- Two of these, face to face, grip the mandrel of a blind rivet and pull until it breaks.
- Datum: front end, on the common axis.
- Mandrels: 1.5, 2.0, 2.5 and 2.9 mm. Shut, the pair must close to 1.3 mm or less.
- Case: a 13° half-angle taper, 5.7 mm across at its mouth, opening into a 10.2 mm bore.
- Front: a fixed nosepiece with a 30° half-angle cone, 3.6 mm at its tip and 5 mm at its root, must spread the pair as the case moves forward.
- Rear: a 9.9 mm pusher with a cone 30° from square to the axis presses with 13 to 18 N and must spread the tails.
- Pull: 5 kN per pair, 6.5 kN at worst.
- The gripping faces stay dry; the backs are oiled.
- 200,000 a year.

Small teeth, two cones and a curved back would take several cuts each, so at 200,000 a year I mould the jaw from metal powder. It is 16MnCr5, carburised for hard teeth over a tough core. Everything opens toward the flat face, so the mould needs no side movement.

Each jaw is 14 mm long: half a 13° cone over the front 6.5 mm, and half a cylinder behind it. A shallow toothed groove leaves 1.1 mm between the pair when shut, so the thinnest mandrel is gripped. Twelve teeth, 0.8 mm apart and 0.3 mm high, have their steep flanks facing the pull.

A thick mandrel holds the jaws apart in a wider part of the taper, where a back made for the shut position would touch only along a line down its middle. The middle of the back is therefore a wider cone, which lines up with the taper on a 2.5 mm mandrel.

A countersink in front takes the nosepiece's cone, and a bevel behind takes the pusher's, so both ends spread.

CAD program (CadQuery, mm):

```python
"""Jaw."""

from math import radians, tan
import cadquery as cq

WEDGE = 30
TAPER = 13  # half angle of case and jaws
JAW_L = 14
JAW_TIP_R = 2.55
JAW_R = 4.05
CROWN_OFFSET, CROWN_DEPTH = 0.7, 0.15  # the middle of a jaw's back is a wider cone, which fits the taper when it holds a thick mandrel
GROOVE_R, GROOVE_DEPTH, TOOTH_PITCH, TOOTH_H, FIRST_TOOTH, TEETH = 1.6, 0.55, 0.8, 0.3, 2.4, 12
LEAD_R = 3.2  # countersink in the jaws' tips for the nosepiece's cone
BEVEL, BEVEL_R = 30, 3.4  # the pusher's cone and its seat in the jaws
SLOPE, BEVEL_SLOPE, WEDGE_SLOPE = (tan(radians(angle)) for angle in (TAPER, BEVEL, WEDGE))
GROOVE_OFFSET = GROOVE_R - GROOVE_DEPTH


def turned(profile):
    """A solid of revolution about z from (radius, z) points."""
    return cq.Workplane("XZ").polyline(profile).close().revolve(360, (0, 0, 0), (0, 1, 0))


def jaw_blank():
    """Half a cone with a flatter crown, tip at z = 0."""
    flanks, crown = (turned([(0, 0), (JAW_TIP_R + more, 0), (JAW_R + more, (JAW_R - JAW_TIP_R) / SLOPE), (JAW_R + more, JAW_L), (0, JAW_L)])
                     for more in (0, CROWN_OFFSET - CROWN_DEPTH))
    half = cq.Workplane("XY").box(2 * JAW_R, 4 * JAW_R, JAW_L, centered=(False, True, False))
    return flanks.intersect(crown.translate((-CROWN_OFFSET, 0, 0))).intersect(half)


def jaw_groove():
    """The front countersink, the toothed groove and the rear bevel; the steep flanks face the pull."""
    root, rim = GROOVE_R + TOOTH_H, BEVEL_R + GROOVE_OFFSET
    teeth = [(r, FIRST_TOOTH + (k + part) * TOOTH_PITCH) for k in range(TEETH) for r, part in ((GROOVE_R, 0.7), (GROOVE_R, 0.8), (root, 1))]
    return turned([(0, 0), (LEAD_R, 0), (root, (LEAD_R - root) / WEDGE_SLOPE), *teeth,
                   (root, JAW_L - (rim - root) * BEVEL_SLOPE), (rim, JAW_L), (0, JAW_L)]).translate((-GROOVE_OFFSET, 0, 0))


result = jaw_blank().cut(jaw_groove())
```
